An industrial robot of about 575 kg needs a plate between its cast foot and a concrete floor. The foot is 456 mm square, centred on the robot's turning axis, and is held by four M20 screws at x ±160, y ±192.5 mm from that axis, which reach 24 mm below its seat; the floor takes 16 mm screw anchors with 34 mm flanged heads, placed wherever suits the plate. Starts and stops tip the robot with up to 11 kN m in any direction, the floor space is 700 x 900 mm in a dry hall, and 1,000 plates are needed a year.

The plate spreads a tipping moment into concrete and gives the foot its threads. I use 25.4 mm S235: the screws' 24 mm of thread then ends inside the plate, so nothing touches the floor. Across the 320 mm spacing each M20 sees 11 / (2 x 0.32) = 17 kN; tipped diagonally, one takes about 22 kN.

The outline is 600 x 690 mm. Six 18 mm holes at x ±255 and y -315, -15 and 285 lie outside the foot, so the anchors can be driven before the robot is set down. Their heads clear the foot by at least 10 mm, and the end holes lie 45 mm from the plate's edges. Tipped lengthwise, two anchors 600 mm from the far row take about 11 / (2 x 0.6) = 9.2 kN each; tipped diagonally, a corner anchor takes about 12 kN, to be checked against the concrete.

Plasma cuts this thickness cheaply; the holes are drilled and the M20 tapped through. The corners have a 4 mm radius, and the top edge a 1 mm bevel.

The model, in CadQuery:

```python
"""Floor plate."""

import cadquery as cq

PLATE_T = 25.4
PLATE_BEVEL = 1  # round the top of the floor plate

FOOT_BOLTS = [(x, y) for x in (-160, 160) for y in (-192.5, 192.5)]
FOOT_THREAD = 20  # major diameter
ANCHORS = [(x, y - 15) for x in (-255, 255) for y in (-300, 0, 300)]

result = (
    cq.Workplane("XY", origin=(0, -15, 0))
    .rect(600, 690)
    .extrude(-PLATE_T)
    .edges("|Z")
    .fillet(4)
    .faces(">Z")
    .edges()
    .chamfer(PLATE_BEVEL)
    .faces(">Z")
    .workplane(origin=(0, 0, 0))
    .pushPoints(ANCHORS)
    .hole(18)
    .faces(">Z")
    .workplane(origin=(0, 0, 0))
    .pushPoints(FOOT_BOLTS)
    .hole(FOOT_THREAD)
)
```
